In each knee of the exoskeleton a gear turns a small rope winch, and the leg's two halves pivot on the same piece. Four pieces a year.

Datum: knee axis, Z = 0 at the gear's output face, all else toward negative Z.

- Gear: 66 mm pilot bore, up to 2 mm deep; twelve M4 threads on 76 mm, first at 15°.
- Rope: 4 mm, wound at 20 mm radius, leaving at Z = -14. It needs two dead turns and 103° of travel. Its spliced eye passes an 8 mm hole and hangs on a hardened pin, 8 x 35 mm. The fitter must see the eye.
- Shank bearing: 40 mm bore, Z = -22.8 to -32.8.
- A cup with a 40 mm bore slips over the inner end, its floor at Z = -51, with six M4 screws on 30 mm.

The rope pulls 4.64 kN at most and needs 93 Nm. Through the cup, the thigh adds the same side load and, at Z = -47.5, 155 Nm of bending, which falls off toward the drum. Weight matters.

Flange, drum and axle in one piece need no joint between them that could slip under 93 Nm. It is turned from 7075: bearing seat, drum and bore in one chucking, so they run true to each other.

The axle is 40 mm outside with a 20 mm bore. That section has a modulus of 5,890 mm³; with the six M4 holes it is about 5,470, so 155 Nm gives 28 MPa. Aluminium is ample, and the 10 mm wall still takes the cup's threads.

The bore is open at the inner end, so the fitter can see the rope's eye while the pin goes through it. It is closed toward the gear. The pin crosses the 36 mm drum at right angles to the rope's hole and bears on 7.5 mm of wall at each side: 4,640 / (2 x 8 x 7.5) = 39 MPa, without counting the friction of the dead turns.

The groove is 14 mm wide, room for three turns side by side. Past the shank's bearing the axle is 0.03 mm smaller, so the cup slides on.

CAD program (FreeCAD, mm):

```python
"""Winch axle. The pretension drive's output: rope drum, and the axle on which thigh and shank turn."""

import FreeCAD as App
import Part
from FreeCAD import Vector
from math import cos, radians, sin

LEAD, PILOT_PLAY = 0.5, 0.03
PRESS = 0.03
CLEAR = {3: 3.4, 4: 4.5, 5: 5.5, 6: 6.6}
PITCH = {3: 0.5, 4: 0.7, 5: 0.8, 6: 1.0}
AXLE_THREAD = (4, 9)
DOWEL_D = 8
OUTPUT_D = 84
OUTPUT_PILOT_D = 66
SPIGOT = 1.8
GEAR_SCREWS = 12
OUTPUT_CIRCLE = 76
OUTPUT_PLATE = (-35, -23)  # faces of the shank plate and the pelvis arm
ROPE_D = 4
WINCH_RADIUS = 20  # 61 Nm at 28 mm of pretension, 93 Nm at 36 mm with full deflection
WINCH_GROOVE, ROPE_HOLE, ROPE_MOUTH, ROPE_HOLE_Z, WINCH_PIN_Z = (-18.5, -4.5), 8, 10, -10.5, -13
WINCH_FLANGE, WINCH_CHEEK_D, WINCH_END, AXLE_SHOULDER_D, AXLE_BORE = -4, 50, -20.5, 46, 20
BEARINGS = {"Shank": (40, 65, 10, 58), "Thigh": (50, 80, 13, 73)}  # bore, outside, width, and bore of the lip behind it
NIP = 0.2
AXLE_CIRCLE = 30
THIGH_PLATE = (-51, -39)


def polar(radius, angle, z=0):
    return Vector(radius * cos(radians(angle)), radius * sin(radians(angle)), z)


def ring(diameter, count, first=0.0):
    return [polar(diameter / 2, first + 360 * k / count) for k in range(count)]


def half(*points):
    """Half a section for revolving about Z, from (r, z) or (r, z, chamfer)."""
    spots, out = [Vector(p[0], 0, p[1]) for p in points], []
    for k, (p, v) in enumerate(zip(points, spots)):
        out += [v + (spots[n % len(spots)] - v).normalize() * p[2] for n in (k - 1, k + 1)] if len(p) > 2 else [v]
    return Part.Face(Part.makePolygon(out + out[:1]))


def revolve(section):
    return section.revolve(Vector(0, 0, 0), Vector(0, 0, 1), 360)


def holes(piece, points, diameter, z0, z1):
    return piece.cut([Part.makeCylinder(diameter / 2, z1 - z0, Vector(p.x, p.y, z0)) for p in points])


def sink(piece, places, *section):
    """Cuts a round hollow of that half section at each place."""
    tool = revolve(half(*section))
    return piece.cut([tool.transformed(p.toMatrix()) for p in places])


def blind_thread(piece, places, size, depth):
    """A tapped hole down each place's -Z, with the rest of its tap drill."""
    core, end = (size - PITCH[size]) / 2, depth + 3 * PITCH[size]
    return sink(piece, places, (0, 1), (size / 2, 1), (size / 2, -depth), (core, -depth), (core, -end), (0, -end - 0.6 * core))


def drilled(piece, places, diameter, depth):
    return sink(piece, places, (0, 1), (diameter / 2, 1), (diameter / 2, -depth), (0, -depth))


def flared(piece, places, diameter, mouth, depth):
    return sink(piece, places, (0, 1), (mouth / 2, 1), (mouth / 2, 0), (diameter / 2, (diameter - mouth) / 2), (diameter / 2, -depth), (0, -depth))


def down(points, z):
    return [App.Placement(Vector(p.x, p.y, z), App.Rotation(Vector(1, 0, 0), 180)) for p in points]


def radial(radius, angles, z):
    return [App.Placement(polar(radius, a, z), App.Rotation(Vector(0, 0, 1), a) * App.Rotation(Vector(0, 1, 0), 90)) for a in angles]


OUTPUT_HOLES = ring(OUTPUT_CIRCLE, GEAR_SCREWS, 15)
AXLE_HOLES = ring(AXLE_CIRCLE, 6)
SHANK_BEARING_Z = (OUTPUT_PLATE[1] + NIP - BEARINGS["Shank"][2], OUTPUT_PLATE[1] + NIP)
WINCH_CORE = WINCH_RADIUS - ROPE_D / 2
WINCH_ROPE_HOLE, WINCH_PIN_HOLE = radial(WINCH_CORE, [0], ROPE_HOLE_Z), radial(WINCH_CORE, [90], WINCH_PIN_Z)

pilot, cheek, shoulder = (OUTPUT_PILOT_D - PILOT_PLAY) / 2, WINCH_CHEEK_D / 2, AXLE_SHOULDER_D / 2
journal, end = BEARINGS["Shank"][0] / 2, THIGH_PLATE[0] + 0.2
stub, step = journal - PILOT_PLAY / 2, SHANK_BEARING_Z[0] - 1
piece = revolve(half((0, SPIGOT), (pilot, SPIGOT, LEAD), (pilot, 0), (OUTPUT_D / 2, 0), (OUTPUT_D / 2, WINCH_FLANGE, 0.3), (cheek, WINCH_FLANGE), (cheek, WINCH_GROOVE[1]), (WINCH_CORE, WINCH_GROOVE[1]),
                     (WINCH_CORE, WINCH_GROOVE[0]), (cheek, WINCH_GROOVE[0]), (cheek, WINCH_END, LEAD), (shoulder, WINCH_END), (shoulder, SHANK_BEARING_Z[1]), (journal, SHANK_BEARING_Z[1]),
                     (journal, step), (stub, step - 1), (stub, end, LEAD), (AXLE_BORE / 2, end), (AXLE_BORE / 2, WINCH_FLANGE), (0, WINCH_FLANGE)))
piece = holes(piece, OUTPUT_HOLES, CLEAR[4], WINCH_FLANGE, 0)
piece = blind_thread(piece, down(AXLE_HOLES, end), *AXLE_THREAD)
piece = flared(piece, WINCH_ROPE_HOLE, ROPE_HOLE, ROPE_MOUTH, WINCH_CORE)  # the rope's eye goes in here, and the pin through the eye
piece = drilled(piece, WINCH_PIN_HOLE, DOWEL_D - PRESS, 2 * WINCH_CORE + 1)

result = piece.removeSplitter()
Part.show(result)
```
